An optical read head hangs on a bracket from a moving carriage and must ride 2.2 mm from its scale, within 0.2 mm. This part fills the 0.5 mm left between the carriage's flat face and the bracket. The bracket is 27 mm wide, and two M3 screws pass through at 12 and 22 mm from its left edge. The carriage face runs from 7 mm below the screw line to a ledge 4 mm above it, and the bracket slides 0.5 mm up or down while the head is set. The room is dry; 200 a year are wanted, and heads of another depth may need another thickness.

Thickness is the only size that matters to the head, and rolled sheet brings it ready made. I laser-cut the piece from 0.5 mm stainless 304, which needs no plating that would add to the thickness, and tumble it so that no burr holds the faces apart.

One plate serves both screws, where two loose washers could let the bracket rock. It is 27 mm wide, like the bracket, and 10.5 mm high: down to the lower edge of the carriage's face and up to 0.5 mm below the ledge. The corners have a 2 mm radius. Two plain 3.4 mm holes are enough, since the shim stays still while the bracket slides over it. A head of another depth takes the same outline in another sheet.

The model, in CadQuery:

```python
"""Encoder shim. X runs right from the carriage's middle, 24 mm from the shim's left edge, and Y runs up from its screws."""

import cadquery as cq


def row(count, pitch, middle=0):
    """Evenly spaced places about a middle."""
    return [middle + (k - (count - 1) / 2) * pitch for k in range(count)]


CLEARANCE = {2.5: 2.9, 3: 3.4, 4: 4.5}
RAIL_Z = 36
BLOCK_H = 13
SADDLE_Z = RAIL_Z + BLOCK_H
BAR_H = 8
NECK_Z = SADDLE_Z + BAR_H
STEM_LIP = 3
STEM_SCREW_Z = SADDLE_Z + BAR_H / 2
BRACKET_R = 2
SHIM_T = 0.5  # fills the gap between the carriage's face and the bracket; a head of another depth takes another shim
BRACKET_U = (-24, 3)
BRACKET_SCREWS = row(2, 10, -7)
SLOT_PLAY = 1
BRACKET_TOP_Z = NECK_Z - SLOT_PLAY / 2

SHIM_V = (SADDLE_Z - STEM_LIP - STEM_SCREW_Z, BRACKET_TOP_Z - STEM_SCREW_Z)

result = (
    cq.Workplane("XY")
    .moveTo(BRACKET_U[0], SHIM_V[0])
    .rect(BRACKET_U[1] - BRACKET_U[0], SHIM_V[1] - SHIM_V[0], centered=False)
    .extrude(SHIM_T)
    .edges("|Z")
    .fillet(BRACKET_R)
    .faces(">Z")
    .workplane(origin=(0, 0, SHIM_T))
    .pushPoints([(u, 0) for u in BRACKET_SCREWS])
    .hole(CLEARANCE[3])
)
```
